Where a shower pipe leaves a tiled wall, a cover as bright as the chromed pipe must hide the mounting plate and its screws. Taking the tile face and pipe axis as datum, the pipe is 25 mm across. The plate is 74 mm across and 3.5 mm thick with flush screws, and its central hub is 37.4 mm across and 12 mm high, with a foot 40 mm across up to 4.2 mm. Round the hub, 8.5 mm from the tile, a 2 mm O-ring sits on a groove floor 34.7 mm across. The cover slides along the pipe, stops against the tile, and holds by squeezing that ring 10 to 20%; a hand must be able to pull it off. It may be at most 90 mm across and 20 mm deep, shows no fastener, and lives with splash water beside a pipe at 60 °C, briefly 70 °C. The maker needs 40,000 a year.

Only hand forces act here, so the face decides the material: plating-grade ABS, injection moulded and chrome plated. The mould fills through a diaphragm gate in the pipe hole, which keeps weld lines off the mirror face; the gate is then drilled out.

The cover is 80 mm across and 15 mm deep with a 2.4 mm wall. Its rim clears the plate by 0.6 mm all round, and the back of its face clears the hub by 0.6 mm. The 25.6 mm hole slides freely on the pipe.

Inside, a sleeve 38 mm across at the ring leaves 1.65 mm for the 2 mm cord, about 17% squeeze. Its mouth opens to 39.1 mm, wider than the unsqueezed ring at 38.7 mm, so it rides on without cutting the rubber. It stops 1 mm short of the flange. Past this lead-in the sleeve is 1.2 to 1.4 mm thick, well under the face, to limit sink marks. Draft of 0.6 degrees lets everything leave a straight-opening mould.

The model, in OpenSCAD:

```openscad
// Rosette.

$fn = 240;

TUBE_D = 25;                // the pipe
ROSETTE_D = 80;
ROSETTE_H = 15;
ROSETTE_EDGE_R = 0.6;
ROSETTE_HOLE_D = TUBE_D + 0.6;
ROSETTE_HOLE_R = 0.4;
ROSETTE_WALL = 2.4;
ROSETTE_DRAFT = 0.6;
SLEEVE_D = 38;              // bore that grips the O-ring
SLEEVE_WALL = 1.2;
SLEEVE_Z = 4.5;             // mouth, clear of the hub's foot
SLEEVE_LEAD = [0.5, 1.4];   // lead-in, across and along
INSIDE_R = 0.5;             // small, so that the mirror face doesn't sink
GROOVE_Z = 8.5;             // middle of the groove
CEILING_Z = ROSETTE_H - ROSETTE_WALL;                   // back of the rosette's face
ARC_STEPS = 12;             // segments per fillet

slope = tan(ROSETTE_DRAFT);
rim = ROSETTE_D / 2;
hole = ROSETTE_HOLE_D / 2;
edge = [rim - slope * ROSETTE_H, ROSETTE_H];
lip = [hole, ROSETTE_H];
nook = [rim - ROSETTE_WALL - slope * CEILING_Z, CEILING_Z];
lean = slope * (CEILING_Z - SLEEVE_Z);
mouth = SLEEVE_D / 2 + slope * (GROOVE_Z - SLEEVE_Z);
roots = [[mouth + SLEEVE_WALL + lean, CEILING_Z], [mouth - lean, CEILING_Z]];

// corners of the section, each with its fillet radius
section = [
    [[rim, 0], 0],
    [edge, ROSETTE_EDGE_R],
    [lip, ROSETTE_HOLE_R],
    [[hole, CEILING_Z], 0],
    [roots[1], INSIDE_R],
    [[mouth - slope * SLEEVE_LEAD[1], SLEEVE_Z + SLEEVE_LEAD[1]], 0],
    [[mouth + SLEEVE_LEAD[0], SLEEVE_Z], 0],
    [[mouth + SLEEVE_WALL, SLEEVE_Z], 0],
    [roots[0], INSIDE_R],
    [nook, INSIDE_R],
    [[rim - ROSETTE_WALL, 0], 0],
];

function unit(v) = v / norm(v);

// points of the arc that rounds corner p between its neighbours a and b
function fillet(a, p, b, r) =
    r == 0 ? [p] :
    let (
        u = unit(a - p),
        v = unit(b - p),
        half = acos(u * v) / 2,
        inward = unit(u + v),
        centre = p + inward * r / sin(half),
        middle = atan2(-inward[1], -inward[0]),
        turn = sign(v[0] * u[1] - v[1] * u[0]),
        sweep = turn * (90 - half)
    )
    [for (i = [0 : ARC_STEPS])
        let (t = middle + sweep * (2 * i / ARC_STEPS - 1))
        centre + r * [cos(t), sin(t)]];

module filleted_polygon(corners) {
    n = len(corners);
    polygon([
        for (i = [0 : n - 1])
            each fillet(corners[(i + n - 1) % n][0], corners[i][0],
                        corners[(i + 1) % n][0], corners[i][1])
    ]);
}

module rosette() {
    rotate_extrude()
        filleted_polygon(section);
}

rosette();
```
